The arm of a drone: it holds a rotor's gearbox out from the frame, and the rotor's drive shaft turns inside it. Distances in mm from its inner end.
- It fits between two flanges 474 apart. From each a 23.67 mm spigot reaches 12.5 into the arm.
- 25 mm clamps grip the first and last 22.5, and a frame post, 6 wide, at 110.5.
- M3 lock screws enter 9.5 from each end, on opposite sides.
- A servo bracket's 3 mm dog screw enters at 393.5, on the side of the outer lock screw.
- A bearing carrier, 23.2 mm, slides to the middle on two O-rings of 21 x 1.5 in 21 mm grooves; the bore must squeeze them lightly.
- Load: 51 N upward at 493.5, and 2.0 N m of twist.
- Lowest weight; outdoors; 80 a year.

The clamps fix the outside at 25 mm and the O-rings want a bore a little under their free 24 mm, so the wall is nearly settled. Drawn 6061-T6 tube with a 0.7 mm wall has a 23.6 mm bore. It passes the 23.2 mm carrier and squeezes each ring by 0.2 mm.

The worst bending is at the post's outer face: 51 N x 380 mm = 19.4 N m. The section has 316 mm3, so the stress is 61 MPa, about a quarter of the alloy's yield.

The tube is sawn to 474 mm. Both ends are bored to 23.7 mm for 14 mm, since a drawn bore is not round enough for the spigots; 0.65 mm of wall remains. The lock holes are 3.4 mm, and the dog's is 3.1 mm for a close fit. Each goes through one wall only. It is anodised after drilling.

The model, in CadQuery:

```python
"""Arm tube."""

import cadquery as cq

MAST_R = 602  # centre to each mast
OUTPUT_R = 89  # centre to each output shaft
CLEAR = {2.5: 2.7, 3: 3.4, 4: 4.5, 5: 5.5}
SHIM = 0.5
MITRE_BACK = 16
SEAT = MITRE_BACK + SHIM
LOCK_X = 29
CARTRIDGE_FLANGE = 3
TUBE_D, TUBE_WALL = 25, 0.7
TUBE_SEAT = (23.7, 14)  # both ends are bored for the spigots: diameter and depth
TUBE_START = SEAT + CARTRIDGE_FLANGE
TUBE_L = MAST_R - OUTPUT_R - 2 * TUBE_START
ROD_L = 64
LEVER_X = 26
SERVO_X = LEVER_X + ROD_L
SERVO_SHAFT = 10
MOUNT_DOG = 3.1

LOCK_HOLES = [
    (CLEAR[3], 1, LOCK_X - TUBE_START),
    (CLEAR[3], -1, TUBE_L - LOCK_X + TUBE_START),
    (MOUNT_DOG, -1, TUBE_L - SERVO_X - SERVO_SHAFT + TUBE_START),
]

tube = (
    cq.Workplane("XY")
    .circle(TUBE_D / 2)
    .circle(TUBE_D / 2 - TUBE_WALL)
    .extrude(TUBE_L)
)
for z in (0, TUBE_L - TUBE_SEAT[1]):
    tube = tube.cut(
        cq.Workplane("XY", origin=(0, 0, z)).circle(TUBE_SEAT[0] / 2).extrude(TUBE_SEAT[1])
    )
for d, side, z in LOCK_HOLES:
    tube = tube.cut(
        cq.Workplane("XZ", origin=(0, 0, z)).circle(d / 2).extrude(-side * TUBE_D)
    )

result = tube
```
